To lift an oven door off, the user raises a small latch on each hinge arm, which props the hinge part open.

Datum: the latch's pivot, a 4 mm rivet, 3 mm at one end, through the 4 mm arm; x points out of the oven and 5° upwards, as the arm lies, y up and square to it.

- Raised, it props the hinge's channel at (20, 18.3), on a face that leans 68° from x, with 33 N square to that face.
- The arm offers a stop for the raised latch: a face 5.2 mm from the pivot axis, its normal 24.4° above x, reaching 14.2 mm up.
- Folded, it turns down by 34.4° until it meets the arm's face through (11.5, 12) and (13.8, 7.4). The arm's edge below is 9.7 mm from the pivot.
- It then enters the channel between two links 7.2 mm apart.
- A finger moves it. A spring washer on the rivet gives the drag.
- 300,000 a year, 130 °C.

Two cheeks astride the arm keep the latch straight, and a bridge over the arm's edge joins them. I fold it from 1 mm S355 strip in a progressive die and barrel plate it. Over the cheeks it measures 6.15 mm: the arm, 0.15 of play and two thicknesses. That leaves about 0.5 mm to each link.

The bridge is 5.8 mm long and does both stops. Its rear edge meets the arm's stop when raised, its front edge the other face when folded. The prop force pushes the nose upwards, so it holds the latch against its stop: 33 N × 24.5 mm / 11 mm = 74 N there.

The nose ends in a 0.8 mm radius, 26.8 mm from the pivot. A belly below the line to the nose deepens the cheeks where they bend. The rivet's holes differ, 4.2 and 3.2 mm, so that a shouldered rivet can seat on one cheek.

The part in FreeCAD (millimetres):

```python
"""Latch, about its pivot, with x along its bridge.

Raised, this x stands 24.4° above the brief's x; folded, 10° below it.
"""

import math
import FreeCAD as App
import Part
from FreeCAD import Vector

PLAY = 0.2  # of a pin in its punched hole
WIDTH = 24
ARM_T = 4
LATCH_T = 1
LATCH_R = 0.8
LATCH_EYE_R = 5
LATCH_TOP = 11.5
LATCH_BACK_X = (5.2, 11)
LATCH_NOSE, LATCH_BELLY, NOSE_R = (25.2, 9), (17.5, 3), 0.8  # the belly stiffens the nose
DIMPLE_AT, DIMPLE_D = (8.5, 3.5), 1.6  # pierced through
LATCH_PLAY = 0.15  # as folded; the wave washer closes it and keeps the latch where it is put
LATCH_RIVET = {"shank": 4, "tenon": 3}
LATCH_W = ARM_T + LATCH_PLAY + 2 * LATCH_T


def tangent(c0, r0, c1, r1):
    """The ends of the line that touches two circles, with both on its left."""
    dx, dy = c1[0] - c0[0], c1[1] - c0[1]
    angle = math.atan2(dy, dx) + math.asin((r0 - r1) / math.hypot(dx, dy))
    nx, ny = math.sin(angle), -math.cos(angle)
    return (c0[0] + r0 * nx, c0[1] + r0 * ny), (c1[0] + r1 * nx, c1[1] + r1 * ny)


def line(start, end):
    """A straight edge between two points of the outline."""
    return Part.LineSegment(Vector(*start, 0), Vector(*end, 0)).toShape()


def arc(center, radius, start, end):
    """An edge counterclockwise round a center, from start to end."""
    a0 = math.atan2(start[1] - center[1], start[0] - center[0])
    a1 = math.atan2(end[1] - center[1], end[0] - center[0])
    if a1 < a0:
        a1 += 2 * math.pi
    circle = Part.Circle(Vector(*center, 0), Vector(0, 0, 1), radius)
    return Part.ArcOfCircle(circle, a0, a1).toShape()


def bar(width, top, radius):
    """A bar along the whole latch, with its upper edges rounded."""
    margin = 2 * LATCH_EYE_R  # past the outline at the eye, the nose and below
    box = Part.makeBox(
        LATCH_NOSE[0] + 2 * margin,
        top + margin,
        width,
        Vector(-margin, -margin, -width / 2),
    )
    edges = [
        e for e in box.Edges
        if e.BoundBox.YMin > top - 0.01 and e.BoundBox.XLength > 1
    ]
    return box.makeFillet(radius, edges)


# The outline of the walls, round the eye, the belly, the nose and the back's corner
eye = (0, 0)
corner = (LATCH_BACK_X[0], LATCH_TOP - LATCH_T - LATCH_R)
eye_end, belly_start = tangent(eye, LATCH_EYE_R, LATCH_BELLY, NOSE_R)
belly_end, nose_start = tangent(LATCH_BELLY, NOSE_R, LATCH_NOSE, NOSE_R)
nose_end, _ = tangent(LATCH_NOSE, NOSE_R, corner, 0)
_, eye_start = tangent(corner, 0, eye, LATCH_EYE_R)

outline = Part.Wire([
    line(eye_end, belly_start),
    arc(LATCH_BELLY, NOSE_R, belly_start, belly_end),
    line(belly_end, nose_start),
    arc(LATCH_NOSE, NOSE_R, nose_start, nose_end),
    line(nose_end, corner),
    line(corner, eye_start),
    arc(eye, LATCH_EYE_R, eye_start, eye_end),
])
outline.translate(Vector(0, 0, -LATCH_W))
side = Part.Face(outline).extrude(Vector(0, 0, 2 * LATCH_W))
back = Part.makeBox(
    LATCH_BACK_X[1] - LATCH_BACK_X[0],
    LATCH_TOP - LATCH_NOSE[1],
    2 * LATCH_W,
    Vector(LATCH_BACK_X[0], LATCH_NOSE[1], -LATCH_W),
)
dimple = Part.makeCylinder(DIMPLE_D / 2, 2 * WIDTH, Vector(*DIMPLE_AT, -WIDTH))
side = side.fuse(back).removeSplitter().cut(dimple)

# A U of sheet, with its back at the top
folded = bar(LATCH_W, LATCH_TOP, LATCH_R + LATCH_T).cut(
    bar(LATCH_W - 2 * LATCH_T, LATCH_TOP - LATCH_T, LATCH_R)
)

# The shank's hole in the far wall, the tenon's in the near one
shank_hole = Part.makeCylinder(
    (LATCH_RIVET["shank"] + PLAY) / 2, WIDTH, Vector(0, 0, -WIDTH)
)
tenon_hole = Part.makeCylinder((LATCH_RIVET["tenon"] + PLAY) / 2, WIDTH)

result = folded.common(side).cut(shank_hole).cut(tenon_hole).removeSplitter()
Part.show(result)
```
